- The trailing wheel of a light robot car, for hard floors and short carpet.
- Datum: the middle of its axle, a plain steel tube 5 mm across that stands still.
- Fork: flat cheeks, 15 mm apart inside, centred on the datum. The roller should float a little between them without rubbing its tread on them.
- The axle stands 12.5 mm above the floor.
- Fixed parts above stay 16 mm or more from the axle.
- Load 6 N at most. At 0.77 m/s it turns at about 590 rpm, without grease.
- The fork swings round on the spot, so the roller also scrubs sideways.
- 20,000 a year at the lowest cost.

At 6 N a ball bearing isn't worth its price. A polypropylene roller runs dry on the steel tube: even if only 3 mm of the bore bears, the pressure is 6 / (5 × 3) = 0.4 MPa.

The axle's height sets 25 mm across. The tread is 13 mm wide and crowned by 0.8 mm, with rounded edges, so it pivots on a narrow patch when the fork swings and doesn't dig into carpet. The crown is also where the mould parts.

The hub is 14.4 mm long, 0.7 mm past the tread on each side. It alone meets the cheeks, with 0.3 mm of float at each end.

A solid roller would sink and cool slowly, so it is cored out from one side, leaving a 2.5 mm web between hub and tread. Two tapered pins form the bore and meet in the middle, where it is narrowest, at 5.2 mm; that waist is the bearing.

CAD program (CadQuery, mm):

```python
"""Caster roller."""

import math
import cadquery as cq

DRAFT = 0.6
ROLLER_D, ROLLER_W, ROLLER_HUB_D, ROLLER_HUB_L, ROLLER_WALL = 25, 13, 9, 14.4, 2.5
AXLE_D = 5


def slope(height, degrees=DRAFT):
    return height * math.tan(math.radians(degrees))


def waisted_bore(waist, length):
    """A moulded bore that two tapered pins form, which meet on z = 0."""
    end_r = waist / 2 + slope(length / 2)
    return (
        cq.Workplane("XZ")
        .polyline([(0, -length / 2), (end_r, -length / 2), (waist / 2, 0), (end_r, length / 2), (0, length / 2)])
        .close()
        .revolve(360, (0, 0, 0), (0, 1, 0))
    )


r, face, hub_r, hub_z = ROLLER_D / 2, ROLLER_W / 2, ROLLER_HUB_D / 2, ROLLER_HUB_L / 2
web = face - 0.5 - ROLLER_WALL  # cored out from one side
section = (
    cq.Sketch()
    .arc((r - 0.8, -face), (r, 0), (r - 0.8, face))
    .segment((r - ROLLER_WALL - 0.5, face))
    .segment((r - ROLLER_WALL - 1.5, face - 0.5))
    .segment((hub_r + 0.3, face - 0.5))
    .segment((hub_r, hub_z))
    .segment((0, hub_z))
    .segment((0, -hub_z))
    .segment((hub_r, -hub_z))
    .segment((hub_r + 0.3, web))
    .segment((r - ROLLER_WALL - 0.6, web))
    .segment((r - ROLLER_WALL - 0.3, -face))
    .segment((r - 0.8, -face))
    .assemble()
    .reset()
    .vertices(">X")
    .fillet(1.3)
    .reset()
)
roller = (
    cq.Workplane("XZ")
    .placeSketch(section)
    .revolve(360, (0, 0, 0), (0, 1, 0))
    .cut(waisted_bore(AXLE_D + 0.2, ROLLER_HUB_L))
)

result = roller
```
